Between a soft pouch cell and the door below it, in a toy quadcopter, there is a gap of 1.35 mm, and four identical pads in it must keep the cell from rattling. The cell's underside is 35 × 20 mm with edges rounded by 1.2 mm; with age it may swell by 0.8 mm and must not be pinched hard. The pads have to stay on the cell when the user takes it out for charging, and 200,000 are needed a year, put on by hand without glue that has to cure.

The gap shrinks from 1.35 to 0.55 mm over the cell's life, so the pad has to be soft over a long stroke. Open-cell foam does that; rubber would press hard on the pouch.

I make it 2 mm thick. A new cell squeezes it by 0.65 mm, a third, which is enough to stop rattling, and a swollen one by 1.45 mm. At 7 × 4 mm, four pads cover about 109 mm² of the cell's 700 mm², and the rest is left free to swell.

The foam comes as sheet with adhesive on one face, so a pad sticks to the cell at once. A steel-rule die cuts it, and the corners have a 1 mm radius.

The model, in CadQuery:

```python
"""Battery pad."""

import cadquery as cq

CELL_PAD = (7, 4, 2)


def foam_pad(length, width, thick):
    return cq.Workplane("XY").box(length, width, thick, centered=(True, True, False)).edges("|Z").fillet(1)


result = foam_pad(*CELL_PAD)
```
